Two plastic cowl halves meet in a lengthwise seam above a fan duct, and both need holding along it. Heights are from the duct's axis, lengths forward from the head's pivot. The duct is 806 mm outside and runs from 600 mm forward to 200 mm back. Each half has four M6 screws, 16 mm from the seam, at 535, 315 and 95 mm forward and 125 mm back. They tighten on spacers whose feet stand at a height of 775 mm, each inside a 20 mm rubber pad. A 14 mm spray pipe runs along under the seam at a height of 730 mm and needs support. Allow 400 N pressed down anywhere, with heat and water. It's one per machine, 30 a year.

All eight screws lie within 32 mm of width, so one bridge can hold both halves and keep the seam even.

It is a strip of 8 mm S235, 56 mm wide, laser-cut and bent twice at 12 mm inside radius. The legs come down 170 mm behind the pivot and 585 mm ahead of it. Their ends are cut to the duct's 806 mm curve, so they meet it without gaps for welding. The width lets the 20 mm pads, whose edges reach 26 mm from the seam, rest fully on the strip.

The M6 threads are cut in the strip, with eight turns each, since nuts below would be out of reach. Taken as a simple beam of 755 mm, 400 N at the pair of holes nearest the middle makes about 150 MPa there.

A 14.3 mm hole through both legs carries the spray pipe, so it needs no brackets of its own.

CAD program (CadQuery, mm):

```python
"""Roof rail."""

from math import cos, radians, sqrt
import cadquery as cq

SIDES = (1, -1)
WELD_PLAY = 0.3
HULL_BEND_R = 12
TAPPED_T = 8
SPRAY_D = 14
DUCT_R = 400
DUCT_T = 3
DUCT_Y = (-600, 200)
ROOF_R = 675
ROOF_FLARE = 10
ROOF_AT = (-790, 118)
COWL_WASHER = (20, 6.4, 1.5)
COWL_SPACER = (10, 6.4, 7.5)
SEAM_RAIL_W = 56
SEAM_SCREW_X = 16
ROOF_LEGS_Y = (170, -585)
ROOF_SCREWS_Y = (-535, -315, -95, 125)
ROOF_SPRAY_Y = (-620, 190)
ROOF_SPRAY_Z = 730

CROWN_Z = ROOF_AT[1] + ROOF_R * cos(radians(ROOF_FLARE))


def sag(r, x):
    """How far an arch of radius r has fallen, x from its crown."""
    return r - sqrt(r * r - x * x)


ROOF_WASHER_Z = CROWN_Z - sag(ROOF_R, SEAM_SCREW_X - COWL_WASHER[0] / 2)

(rear, front), z = ROOF_LEGS_Y, ROOF_WASHER_Z - COWL_SPACER[2]


def block(inset, r):
    """A block under the rail's top and between its legs, inset from their outer faces, with rounded upper corners."""
    return (
        cq.Workplane(origin=(0, (rear + front) / 2, DUCT_R))
        .box(SEAM_RAIL_W, rear - front - 2 * inset, z - inset - DUCT_R, centered=(True, True, False))
        .edges("|X and >Z")
        .fillet(r)
    )


def rod(d, ends, height=0):
    """A cylinder along Y between two ends."""
    return cq.Workplane("XZ", origin=(0, ends[1], height)).circle(d / 2).extrude(ends[1] - ends[0])


screws = (
    cq.Workplane(origin=(0, 0, z))
    .pushPoints([(s * SEAM_SCREW_X, y) for s in SIDES for y in ROOF_SCREWS_Y])
    .circle(6 / 2)
    .extrude(-2 * TAPPED_T)
)

result = (
    block(0, HULL_BEND_R + TAPPED_T)
    .cut(block(TAPPED_T, HULL_BEND_R))
    .cut(rod(2 * (DUCT_R + DUCT_T), DUCT_Y))
    .cut(screws)
    .cut(rod(SPRAY_D + WELD_PLAY, ROOF_SPRAY_Y, ROOF_SPRAY_Z))
)
```
